- Closes the front of a robot's lower leg and runs over the top of the knee.
- Datum: the ankle axis; the knee axis is 305 mm above it.
- The leg's two side plates measure 140 mm over their outer faces, where the side covers begin. The cover's skin should run straight from 71 mm ahead of the ankle to 59 mm round the knee. The plates' edges lie 3.2 mm or more inside it.
- Start about 100 mm above the ankle. Behind the knee, a rear cover starts at about 60° past the top.
- Support: a flat metal web, 120 × 90 mm, its middle 147 mm up, 8.7 mm behind the skin.
- The thigh turns round the knee and comes no closer than 65 mm to its axis.
- Must pull off by hand for service; takes knocks and hands. 50 a year.

The surface asked for curves only one way: a flat, then an arc. So it needs no double-curved mould. I cut it flat from 3 mm ABS by laser, bend it hot over a simple form, and paint it.

It is 139 mm wide, 0.5 mm short of the side covers at either edge. A gap of 0.1 mm would be too tight: paint, some 0.05 mm on each of the two edges that face each other there, fills that much alone, and nothing would be left for the cut's tolerance or for warmth, so the cover would jam. Of the 0.5 mm, paint leaves 0.4 mm, and 30 °C of warmth takes some 0.2 mm of that. The flat part is about 209 mm long. The bend then follows the knee at 59 mm outside radius through some 142°, which leaves 6 mm to the thigh, and ends in a 3.2 mm straight lip just before the rear cover.

The 3 mm sheet lies 0.2 to 0.4 mm clear of the side plates' edges, so a push lands on them after very little give.

Between sheet and web 8.7 − 3 = 5.7 mm is left. That is the thickness of a reclosable self-adhesive fastener, and four of them hold the cover. It has no holes and no visible screws.

The model, in FreeCAD:

```python
"""Front shank cover."""

import math

import FreeCAD as App
import Part
from FreeCAD import Vector

X = Vector(1, 0, 0)


def sin(angle):
    return math.sin(math.radians(angle))


def cos(angle):
    return math.cos(math.radians(angle))


SHANK = 305
DRAPED = 3  # sheet of covers that are bent hot
SEAM = 0.5  # open gap to the side cover at either edge, with room for paint, the cut's tolerance and warmth
SHANK_R = 71
KNEE_R = 59
SHANK_HALF = 70
SHANK_SCOOP = 18  # the shank's back tapers toward a circle this much smaller than the knee, so that the leg can fold
SHANK_SKEW = math.degrees(math.atan2(SHANK_SCOOP, SHANK))
SHANK_OPEN = (96, 40)
SHANK_SEAM = 58
SHANK_FRONT = math.degrees(math.asin((SHANK_R - KNEE_R + SHANK_SCOOP) / math.hypot(SHANK, SHANK_SCOOP))) - SHANK_SKEW  # slope of the face


def draped(line, half):
    """A strip across x along its outer line in (y, z), which runs clockwise; the middle point's third number is the radius of its bend."""
    start, corner, stop = [Vector(-half, p[0], p[1]) for p in line]
    radius = line[1][2]
    a, b = (corner - start).normalize(), (stop - corner).normalize()
    in_a, in_b = a.cross(X), b.cross(X)
    middle = (in_a + in_b).normalize()
    centre = corner + (in_a + in_b) * (radius / (1 + a.dot(b)))
    outer = [centre - way * radius for way in (in_a, middle, in_b)]
    inner = [centre - way * (radius - DRAPED) for way in (in_a, middle, in_b)]
    inner_start, inner_stop = start + in_a * DRAPED, stop + in_b * DRAPED
    edges = [
        Part.LineSegment(start, outer[0]),
        Part.Arc(outer[0], outer[1], outer[2]),
        Part.LineSegment(outer[2], stop),
        Part.LineSegment(stop, inner_stop),
        Part.LineSegment(inner_stop, inner[2]),
        Part.Arc(inner[2], inner[1], inner[0]),
        Part.LineSegment(inner[0], inner_start),
        Part.LineSegment(inner_start, start),
    ]
    return Part.Face(Part.Wire([edge.toShape() for edge in edges])).extrude(X * (2 * half))


def round_knee(start, end):
    """The corner of two tangents to the knee, at angles from the shank's axis toward the rear."""
    middle, reach = (start + end) / 2, KNEE_R / cos((end - start) / 2)
    return reach * sin(middle), SHANK + reach * cos(middle)


def past_knee(angle, by):
    return KNEE_R * sin(angle) + by * cos(angle), SHANK + KNEE_R * cos(angle) - by * sin(angle), 0


def shank_cover_line():
    along = SHANK_OPEN[0]
    start = (-SHANK_R * cos(SHANK_FRONT) + along * sin(SHANK_FRONT), SHANK_R * sin(SHANK_FRONT) + along * cos(SHANK_FRONT), 0)
    return [start, (*round_knee(SHANK_FRONT - 90, SHANK_SEAM - 4), KNEE_R), past_knee(SHANK_SEAM - 4, 3.2)]


cover = draped(shank_cover_line(), SHANK_HALF - SEAM)

result = cover
Part.show(result)
```
